Design the large gear that takes a robot's base motor drive to the hollow shaft on the machine's first axis. The motor pinion has 21 teeth of module 2.5 and stands 165 mm from that axis; measured from the hollow shaft's shoulder, its teeth run from −1 to +27 mm. The shaft offers a 100.06 mm seat, 26 mm long, against a 125 mm shoulder, with a key 8 mm wide and 20 mm long that stands 3 mm proud. The gear turns in an oil-wetted room 296 mm across, which reaches from 2 mm below the shoulder to 32 mm above it. The motor peaks at 108 N·m and runs at up to 3,340 rpm, in both directions. We build 1,000 a year.

The centre distance fixes the tooth count: 2 × 165/2.5 − 21 = 111, a reduction of 5.29. The tips then lie on 282.5 mm, which leaves almost 7 mm to the wall.

At peak the wheel carries 108 × 5.29 = 571 N·m, so 4.1 kN at the teeth. With a face of 25 mm the root stress is about 4,100/(25 × 2.5 × 0.45) = 146 MPa. That is modest for 16MnCr5. The flanks decide the treatment: they run at 9 m/s and reverse constantly, so the teeth are hobbed, case-hardened and ground. The 25 mm face also lies wholly within the pinion's, so small axial errors cost no contact.

The blank is a plain ring turned flat on both sides, and the hob runs straight through. The 100 mm bore is smaller than its seat, so the wheel goes on warm and the fit shares the torque with the key. The keyway is broached through the full width.

The model, in build123d:

```python
"""Centre wheel."""

import math
from collections import namedtuple
from build123d import *

POSE = {"A1": -60, "A2": -79, "A3": 111, "A4": -32, "A5": 90, "A6": 0}
CENTRE = (0, 0)
LEAD_IN = 0.5
PITCH = {3: 0.5, 4: 0.7, 5: 0.8, 6: 1, 8: 1.25, 10: 1.5, 12: 1.75, 16: 2, 18: 1.5, 20: 2.5, 24: 3}
Key = namedtuple("Key", "width height length sunk")  # DIN 6885 A
SMALL_KEY = Key(5, 5, 16, 3)
LARGE_KEY = Key(8, 7, 20, 4)
WAYS = {"+X": (1, 0, 0), "-X": (-1, 0, 0), "+Y": (0, 1, 0), "-Y": (0, -1, 0), "+Z": (0, 0, 1), "-Z": (0, 0, -1)}


def polar(radius, angle, about=CENTRE):
    return about[0] + radius * math.cos(math.radians(angle)), about[1] + radius * math.sin(math.radians(angle))


def corners(width, height, about=CENTRE):
    return [(about[0] + i * width / 2, about[1] + j * height / 2) for i, j in ((1, 1), (-1, 1), (-1, -1), (1, -1))]


def facing(way, level, point=CENTRE):
    """The plane that looks along way, at that level of its axis; point gives the other two coordinates."""
    origin = list(point)
    origin.insert("XYZ".index(way[1]), level)
    return Plane(tuple(origin), x_dir=WAYS["+Y" if way[1] == "X" else "+X"], z_dir=WAYS[way])


def on(way, level, point=CENTRE, spin=0):
    return facing(way, level, point).location * Rot(0, 0, spin)


def half_section(points):
    return Face(Wire.make_polygon([(r, 0, z) for r, z in points]))


def cut_shape(cut):
    r, top = cut.d / 2, cut.above
    if cut.kind == "tap":
        core, bottom = r - PITCH[cut.d] / 2, -cut.depth - 2 * PITCH[cut.d]
        wall = [(r, top), (r, -cut.depth), (core, -cut.depth), (core, bottom), (0, bottom - core * math.tan(math.radians(20)))]
    elif cut.kind == "ream":
        wall = [(r, top), (r, -cut.depth), (r - 0.1, -cut.depth), (r - 0.1, -cut.depth - 1), (0, -cut.depth - 1 - r * math.tan(math.radians(20)))]
    elif cut.kind == "point":
        wall = [(r, top), (r, -cut.depth), (0, -cut.depth - r * math.tan(math.radians(31)))]
    elif cut.kind == "seat":
        wall = [(r + LEAD_IN, 0), (r, -LEAD_IN), (r, -cut.depth), (0, -cut.depth)]
    else:
        wall = [(r, top), (r, -cut.depth), (0, -cut.depth)]
    return Solid.revolve(half_section([(0, top), *wall]), 360, Axis.Z)


def machine(cuts):
    """Takes the named faces, bores and holes out of the part that is being built."""
    add([place * tool for cut in cuts.values() for tool in [cut_shape(cut)] for place in over(cut)], mode=Mode.SUBTRACT)


def over(cut, height=0):
    """The places of what goes into a cut's holes."""
    return [on(cut.way, cut.level, p) * Pos(0, 0, height) for p in cut.points]


def block(x, y, z):
    return Solid.make_box(x[1] - x[0], y[1] - y[0], z[1] - z[0], Plane((x[0], y[0], z[0])))


def lobe(a, ra, b, rb):
    """Two circles and the tangents between them."""
    heading = math.degrees(math.atan2(b[1] - a[1], b[0] - a[0]))
    turn = math.degrees(math.acos((ra - rb) / math.dist(a, b)))
    first = [polar(ra, heading + t, a) for t in (turn, 180, -turn)]
    second = [polar(rb, heading + t, b) for t in (-turn, 0, turn)]
    return Face(Wire([Edge.make_three_point_arc(*first), Edge.make_line(first[2], second[0]), Edge.make_three_point_arc(*second), Edge.make_line(second[2], first[0])]))


def spun(points, way="+Z", point=CENTRE):
    place = on(way, 0, point, 100)
    return Solid.revolve(place * half_section(points), 360, place.z_axis)


Turned = namedtuple("Turned", "outside inside edge mouth grooves", defaults=((), LEAD_IN, LEAD_IN, ()))


def stepped(steps, edge, side):
    """The line of a row of steps in radius and z, with a chamfer on each corner that stands out. side: 1 outside, -1 in a bore."""
    line, start = [], 0
    for k, (d, end) in enumerate(steps):
        drops = [side * (d - steps[j][0]) / 2 if 0 <= j < len(steps) else edge for j in (k - 1, k + 1)]
        first, last = ((edge if drop > edge + 0.45 else drop) if drop > 0.2 and d else 0 for drop in drops)
        line += [(d / 2 - side * first, start), (d / 2, start + first), (d / 2, end - last), (d / 2 - side * last, end)]
        start = end
    return list(dict.fromkeys(line))


def length_of(shape):
    return shape.outside[-1][1]


def turned_section(shape):
    return half_section(stepped(shape.outside, shape.edge, 1) + stepped(shape.inside or [(0, length_of(shape))], shape.mouth, -1)[::-1])


def groove_room(groove):
    return spun(corners(abs(groove.top - groove.bottom), groove.width, (groove.top / 2, groove.start + groove.width / 2)))


def keyseat(d, z, key=SMALL_KEY):
    reach = (key.length - key.width) / 2
    return Solid.extrude(facing("+X", d / 2 - key.sunk, (0, z)) * lobe((0, -reach), key.width / 2, (0, reach), key.width / 2), (key.height, 0, 0))


def keyway_top(d, key=SMALL_KEY):
    return d / 2 + key.height - key.sunk + 0.3


def keyway(d, start, end, key=SMALL_KEY):
    return block((0, keyway_top(d, key)), (-key.width / 2, key.width / 2), (start, end))


BACKLASH = 0.12


def half_tooth(module, teeth, radius):
    """Half the angle that a 20 degree involute tooth covers at that radius."""
    base = module * teeth / 2 * math.cos(math.radians(20))
    roll = math.acos(min(base / radius, 1))
    return math.degrees((math.pi / 2 - BACKLASH / module) / teeth + math.tan(math.radians(20)) - math.radians(20) - math.tan(roll) + roll)


def gear_outline(module, teeth, first=0):
    """A spur gear with a tooth at the angle first."""
    pitch = module * teeth / 2
    root, tip = pitch - 1.25 * module, pitch + module
    foot = max(root, pitch * math.cos(math.radians(20)))
    edges = []
    for k in range(teeth):
        middle = first + 360 * k / teeth
        at = lambda r, side: polar(r, middle + side * half_tooth(module, teeth, r))
        for side in (-1, 1):
            edges.append(Edge.make_three_point_arc(at(foot, side), at((foot + tip) / 2, side), at(tip, side)))
            if foot > root:
                edges.append(Edge.make_line(at(root, side), at(foot, side)))
        edges += [Edge.make_line(at(tip, -1), at(tip, 1)), Edge.make_line(at(root, 1), polar(root, middle + 360 / teeth - half_tooth(module, teeth, root)))]
    return Face(Wire(edges))


def tooth_gaps(module, teeth, start, end):
    rim = Face(Wire.make_circle(module * (teeth / 2 + 2)), [gear_outline(module, teeth).outer_wire()])
    return Solid.extrude(Pos(0, 0, start) * rim, (0, 0, end - start))


def tip_d(module, teeth):
    return module * (teeth + 2)


Reducer = namedtuple("Reducer", "flange_d carrier_screws case_d case_screws length pin_circle pins pin_d throw module sun planet bore crank_d clock")
RV1 = Reducer(590, (278, 20, 16), 410, (187, 20, 16), 144, 162, 46, 12, 2.5, 2.5, 48, 36, 76, 56, POSE["A1"])
A1_WHEEL = 111


def turned(shape, cuts=None, keys=(), teeth=None):
    """A turned blank with its holes, its keyseats as (diameter, z, key), and its teeth as (module, count, from, to)."""
    with BuildPart() as part:
        revolve(turned_section(shape), Axis.Z)
        for groove in shape.grooves:
            add(groove_room(groove), mode=Mode.SUBTRACT)
        if teeth:
            add(tooth_gaps(*teeth), mode=Mode.SUBTRACT)
        for seat in keys:
            add(keyseat(*seat), mode=Mode.SUBTRACT)
        if cuts:
            machine(cuts)
    return part.part


WHEEL_T = 25
WHEEL_BORE = 100
Shaft = namedtuple("Shaft", "shape keys teeth", defaults=(None,))
WHEEL = Shaft(Turned([(tip_d(RV1.module, A1_WHEEL), WHEEL_T)], [(WHEEL_BORE, WHEEL_T)]), [], (RV1.module, A1_WHEEL, 0, WHEEL_T))


def shaft(item):
    return turned(item.shape, None, item.keys, item.teeth)


with BuildPart() as part:
    add(shaft(WHEEL))
    add(keyway(WHEEL_BORE, 0, WHEEL_T, LARGE_KEY), mode=Mode.SUBTRACT)

result = part.part
```
